The outer ring of our crossed roller bearing has a 14 mm radial hole through which the rollers are loaded. We need the piece that closes it afterwards. The ring is 170 outside, where it fits an arm's register, and 134 in the bore. The hole's axis meets the middle of a 90° V track for forty-two rollers, 9 mm in diameter, on a 133 pitch circle. A 4 mm dowel, parallel to the bearing's axis and on a 158 circle, crosses the hole and will hold your part. Rollers pass over it under load and must not knock. There is grease inside and washing water outside. One for each joint, 400 a year.

Rollers may touch this piece, so it gets the steel and hardness of a track: 100Cr6, turned, its V milled, then hardened to about 60 HRC and ground outside to 13.97. That leaves 0.03 of play in the hole, which retaining compound fills and seals.

A ridge at the plug's edge would knock at every roller. I therefore set its V 0.02 mm further out than the ring's own track. The hole is 14 wide and the rollers follow each other at about 10 mm, so at most two of forty-two go unloaded at a time.

The plug is 17.5 long and ends 0.5 below the 170 surface, clear of the arm's register. The 4 mm cross hole fixes both its depth and its angle, so the V can't turn out of line. Between that hole and the bottom of the track remain 3.8 mm.

CAD program (build123d, mm):

```python
"""Loading plug. Closes the hole that the rollers go in by, and carries its share of the outer track. It lies along x."""

import math
from build123d import *

RING_D = 170
NECK_D = 132
Z_RING = 25
Z_BRIM = 54
SEAM = 0.3
FIXED_PCD = 158
DOWEL_D = 4
ROLLER_PCD = 133
ROLLER_D = 9
Z_ROLLERS = 43.5
TRACK = (ROLLER_D + 0.01) / math.sqrt(2)  # half the diagonal of the square between the two V tracks
TRACK_RELIEF_W, TRACK_RELIEF = 1.5, 0.3
RING_BORE = 134
PLUG_D = 14
PLUG_PLAY = 0.03
PLUG_SUNK = 0.5
PLUG_RELIEF = 0.02  # its share of the track is finish milled just clear of the rollers, not ground with the ring


def groove(d, floor, z, width):
    return [(d, z), (floor, z), (floor, z + width), (d, z + width)]


def v_track(d, way):
    """A 90 degree roller track in a face of diameter d, with a grinding relief; way is +1 in the outer ring."""
    apex = ROLLER_PCD + way * 2 * TRACK
    half, land = abs(apex - d) / 2, TRACK_RELIEF_W / 2
    relief = groove(apex - way * 2 * land, apex + way * 2 * TRACK_RELIEF, Z_ROLLERS - land, TRACK_RELIEF_W)
    return [(d, Z_ROLLERS - half), *relief, (d, Z_ROLLERS + half)]


def polar(r, angle):
    return r * math.cos(math.radians(angle)), r * math.sin(math.radians(angle))


def on_circle(pcd, angles):
    return [polar(pcd / 2, a) for a in angles]


def half_section(outside, inside):
    """The sketch that a turned piece is revolved from."""
    corners = [*outside, *reversed(inside)]
    with BuildSketch(Plane.XZ) as sketch:
        Polygon(*[(d / 2, z) for d, z, *_ in corners], align=None)
        for d, z, size in (c for c in corners if len(c) == 3 and c[2]):
            corner = sketch.vertices().sort_by_distance((d / 2, z, 0))[0]
            if size > 0:
                chamfer(corner, size)
            else:
                fillet(corner, -size)
    return sketch.sketch


def circles(d, pcd, angles, z):
    with BuildSketch(Plane.XY.offset(z)) as sketch:
        with Locations(*on_circle(pcd, angles)):
            Circle(d / 2)
    return sketch.sketch


def holes(d, pcd, angles, z0, z1):
    """A pattern of axial holes in the piece that is being built."""
    extrude(circles(d, pcd, angles, z0), z1 - z0, mode=Mode.SUBTRACT)


def radial(angle, r, z):
    """A sketch plane that faces outward at radius r; its x runs along the axis."""
    return Plane((*polar(r, angle), z), x_dir=(0, 0, 1), z_dir=(*polar(1, angle), 0))


with BuildPart() as plug:
    with BuildSketch(radial(0, RING_BORE / 2, Z_ROLLERS)):
        Circle((PLUG_D - PLUG_PLAY) / 2)
    extrude(amount=(RING_D - RING_BORE) / 2 - PLUG_SUNK)
    chamfer(plug.edges().filter_by(GeomType.CIRCLE), SEAM)
    revolve(half_section([(d + 2 * PLUG_RELIEF, z) for d, z in v_track(NECK_D, 1)], []), Axis.Z, mode=Mode.SUBTRACT)
    holes(DOWEL_D, FIXED_PCD, [0], Z_RING, Z_BRIM)

result = plug.part
```
